The door of our bench electroporator turns 118 degrees on two top hinges. Each hinge needs a bearing between the door's lever and its pin; one design must serve both sides.

Measure from the lever's inner face, outward positive. The lever is 5 mm steel with a reamed 10 mm hole. The pin's shoulder is 6 mm across and runs from -4, at the fixed lug, to +8, where a 10 mm head begins. At the right hinge a 1 mm shim, 12 mm across, lies against lug and head, so -3 to +7 is left. That hinge sets the door sideways; the left one has no shims and may float.

The worst load comes from a hand at the open stop: 40 N at 435 mm, held by gas springs at 38 mm, makes 458 N. If the hand pushes at one side, one hinge may take it all.

It works in clean rooms and is wiped with 70% ethanol. We need 600 a year.

A door that swings by hand in a clean room wants a bearing that needs no grease. Acetal runs dry on a steel pin, and at 600 a year it is turned from bar and reamed.

The load is small for it: 458 / (6 x 9.6) = 8 MPa on the bore.

- **Outside, 10.06 mm:** presses into the 10 mm hole. A chamfer at the end starts it straight.
- **Bore, 6.2 mm:** the press fit squeezes the bush, so the bore needs more than a running clearance on the 6 mm pin.
- **Flange, 14 x 2.8 mm:** stops the bush against the lever and covers the 12 mm shim.
- **Far end:** stands 1.8 mm out of the lever, so plastic, not the lever's steel, meets the outer shim.
- **Length, 9.6 mm:** leaves 0.2 mm at each end between the shims, which places the door. Without shims the same bush floats by 1.2 mm each way.

CAD program (CadQuery, mm):

```python
"""Hinge bush, drawn in its place at the left hinge: the lever's inner face is at x = -270, and outward is -X."""

import cadquery as cq

HINGE = (17, 685)
LEVER_X = 270

BUSH = [(3.1, -2.8), (7, -2.8), (7, 0), (5.03, 0), (5.03, 6.3), (4.6, 6.8), (3.1, 6.8)]

result = (
    cq.Workplane(cq.Plane(origin=(-LEVER_X, *HINGE), xDir=(0, 1, 0), normal=(0, 0, 1)))
    .polyline(BUSH)
    .close()
    .revolve(360, (0, 0, 0), (0, 1, 0))
)
```
